Lid for a toy's gearbox, carrying the wheel axle's outer bearing. Datum: axle axis at the case's rim; z outward, x to the tail, y square to both. The rim spans x −13.6 to 6 and y ±11.3, tapering behind x −0.2 to y ±3; behind x 4 the case has no wall.

The axle is 4 mm; its 5.6 mm collar and the large gears end at z −0.15. A 1 mm pin at (−7.8, −0.14) ends at z −1.15, its gear at −4. A 1.2 mm pin at (−4.33, −4.98) ends at 1.25. The motor's pinion at (−6.5, 5.2) ends at −5.55 and mustn't creep off.

Bosses for 1.7 mm screws (heads 3.2 x 1.4) stand at (−2.6, 8.5) and (−11, −8.2), tops at −2.95. The case's wall is notched down to that height to let the lid's corners in: from x −5.45 to 0.25 outward of y 5.65, and at the corner beyond x −8.15 and y −5.35. Outside, the toy's cheek is at z 1.55, with a 6.9 mm bore round the axle; the wheel's hub starts at 2.75.

The axle pushes outward with 30 N and sideways with 45 N. Greased, indoors. 100,000 a year.

The lid is a bearing as well as a cover, so I mould it in acetal, which runs well on steel. The plate is only 1.05 mm thick, as the cheek is close.

It needn't carry the axle's loads alone. A 6.7 mm sleeve round the axle lies in the cheek's bore, and a 9.4 mm pad stops 0.25 mm short of the cheek and rests on it under a pull. The bore is 4.1 mm wide and 2.45 mm long, of which 0.2 mm is lead-in: 45 / (4 x 2.25) = 5 MPa.

A boss reaches down to z −3.85, holds the short pin and leaves its gear 0.15 mm of float. A thin post stops 0.3 mm from the motor's pinion and keeps it on. The long pin passes through the plate.

Both screw corners are sunk, so the heads lie 0.7 mm below the face. Their tapered undersides guide the lid into the case before it meets the pins.

The model, in FreeCAD:

```python
"""Gear lid. Carries the axle's outer bearing. Its sleeve lies in the bore of the toy's cheek and its pad just short of the cheek, which takes the wheel's loads; z = 0 is its inner face, at the case's rim.
The heights among the constants count from the middle of the toy, where the rim is at LID_IN."""

import math
import FreeCAD as App
import Part
from FreeCAD import Vector

DRAFT = 1
LEAD_IN = 0.3
HIGH = 15.5
RIB = 1
PLAY = 0.1
COLLAR_BORE = 6.9
SHAFT_L = 3.6
CENTRES = (5.5, 5.95, 6.6)
FACES = [(10, 11.1), (11.45, 13.35), (13.7, 17.2)]
MOTOR_AT, MOTOR_FACE, FIRST_AHEAD = (-6.5, 5.2), 8.2, 1.3
FIRST_AT = (MOTOR_AT[0] - FIRST_AHEAD, MOTOR_AT[1] - math.sqrt(CENTRES[0] ** 2 - FIRST_AHEAD**2))
_span = math.hypot(*FIRST_AT)
_turn = math.atan2(FIRST_AT[1], FIRST_AT[0]) + math.acos((_span**2 + CENTRES[2] ** 2 - CENTRES[1] ** 2) / (2 * _span * CENTRES[2]))
SECOND_AT = (CENTRES[2] * math.cos(_turn), CENTRES[2] * math.sin(_turn))
GEAR_PINS = [(FIRST_AT, 1, 8, MOTOR_FACE), (SECOND_AT, 1.2, 10, 8.6)]
END_FLOAT, SNUG = 0.15, 0.02
AXLE_D = 4
CASE_FRONT = -13.6
CASE_REAR = 6
CASE_HIGH = 11.3
LID_IN = 17.35
LID_OUT = 18.4
THRUST_D = 2.8
LID_SCREWS, LID_SEAT, LID_FOOT, HEAD_ROOM = [(-2.6, 8.5), (-11, -8.2)], 16.3, 14.4, 1.8
PAD_D, PAD_OUT, SLEEVE_TO = 9.4, 18.65, 19.8
SMALL_CLEAR = 1.9
CENTRE = (0, 0)


def drafted(d, at, start, end, draft=DRAFT):
    """A round post from z = start to z = end, narrowing on the way."""
    high = abs(end - start)
    way = Vector(0, 0, math.copysign(1, end - start))
    return Part.makeCone(d / 2, d / 2 - high * math.tan(math.radians(draft)), high, Vector(*at, start), way)


def slab(face, start, end):
    """The face drawn straight from z = start to z = end."""
    return face.translated(Vector(0, 0, start)).extrude(Vector(0, 0, end - start))


def cylinder(d, at, start, end):
    return Part.makeCylinder(d / 2, end - start, Vector(*at, start))


def rounded(corners, z=0):
    """A closed outline with rounded corners (x, y, radius)."""
    points = [Vector(x, y, z) for x, y, _ in corners]
    arcs = []
    for i, (_, _, radius) in enumerate(corners):
        corner = points[i]
        back = (points[i - 1] - corner).normalize()
        ahead = (points[(i + 1) % len(points)] - corner).normalize()
        half = back.getAngle(ahead) / 2
        reach = radius / math.tan(half)
        middle = corner + (back + ahead).normalize() * (radius / math.sin(half) - radius)
        arcs.append((corner + back * reach, middle, corner + ahead * reach))
    edges = []
    for i, arc in enumerate(arcs):
        edges.append(Part.LineSegment(arcs[i - 1][2], arc[0]).toShape())
        edges.append(Part.Arc(*arc).toShape())
    return Part.Wire(edges)


def rectangle(x0, x1, y0, y1, radius, z=0, inset=0):
    x0, x1, y0, y1, radius = x0 + inset, x1 - inset, y0 + inset, y1 - inset, radius - inset
    return rounded([(x0, y0, radius), (x1, y0, radius), (x1, y1, radius), (x0, y1, radius)], z)


def turned(*corners):
    """A solid of revolution about z through corners (radius, z)."""
    points = [Vector(r, 0, z) for r, z in corners]
    return Part.Face(Part.makePolygon(points + points[:1])).revolve(Vector(0, 0, 0), Vector(0, 0, 1), 360)


def bore(d, at, mouth, end, lead=LEAD_IN):
    """A round hole from z = mouth to z = end, with a lead-in."""
    way = math.copysign(1, end - mouth)
    hole = turned((0, mouth), (d / 2 + lead, mouth), (d / 2, mouth + way * lead), (d / 2, end), (0, end))
    return hole.translated(Vector(*at, 0))


def case_outline(inset=0):
    """The gear case seen along the axle."""
    face = Part.Face(rounded([
        (CASE_FRONT, -CASE_HIGH, 4), (-0.2, -CASE_HIGH, 6), (CASE_REAR, -3, 4),
        (CASE_REAR, 3, 4), (-0.2, CASE_HIGH, 6), (CASE_FRONT, CASE_HIGH, 4),
    ]))
    return face.makeOffset2D(-inset) if inset else face


def lid_ears(grow=0, z=0, inset=0):
    """Two sunk corners of the lid, open to its edge, in which the screws' heads lie below its face."""
    (x0, y0), (x1, y1), room, out = *LID_SCREWS, HEAD_ROOM + grow, CASE_HIGH / 2
    return [
        rectangle(x0 - room, x0 + room, y0 - room, y0 + out, room - 0.3, z, inset),
        rectangle(x1 - out, x1 + room, y1 - out, y1 + room, room - 0.3, z, inset),
    ]


thick, thrust, pad = LID_OUT - LID_IN, FACES[1][1] + END_FLOAT - LID_IN, PAD_OUT - LID_IN
foot, top = LID_FOOT - LID_IN, SLEEVE_TO - LID_IN
(_, first_d, first_l, first_from), (_, second_d, _, _) = GEAR_PINS

lid = slab(case_outline(0.05), 0, thick)

# Tapered ears lead the lid into the case before it meets the pins
inside = slab(case_outline(0.05), -HIGH, 0)
narrowing = -foot * math.tan(math.radians(5))
ears = [
    Part.makeLoft([wide, narrow], True, True).common(inside)
    for wide, narrow in zip(lid_ears(RIB), lid_ears(RIB, foot, narrowing))
]
lid = lid.multiFuse([drafted(THRUST_D + 0.4, FIRST_AT, 0, thrust)] + ears).removeSplitter()
lid = lid.cut([slab(Part.Face(ear), LID_SEAT - LID_IN, thick) for ear in lid_ears()])

# Post that keeps the pinion on its shaft
post = drafted(THRUST_D - 0.8, MOTOR_AT, 0, MOTOR_FACE + SHAFT_L + 2 * END_FLOAT - LID_IN)

sleeve_r = COLLAR_BORE / 2 - PLAY
sleeve = turned((0, pad), (sleeve_r, pad), (sleeve_r, top - LEAD_IN), (sleeve_r - LEAD_IN, top), (0, top))
lid = lid.multiFuse([
    post,
    cylinder(PAD_D, CENTRE, thick, pad),
    cylinder(4.6, SECOND_AT, thick, pad),
    sleeve,
]).removeSplitter()

holes = [
    bore(AXLE_D + PLAY, CENTRE, 0, top, 0.2),
    bore(first_d + SNUG, FIRST_AT, thrust, first_from + first_l + PLAY - LID_IN),
    bore(second_d + SNUG, SECOND_AT, 0, pad),
]
holes += [cylinder(SMALL_CLEAR, at, foot, 0) for at in LID_SCREWS]

result = lid.cut(holes).removeSplitter()
Part.show(result)
```
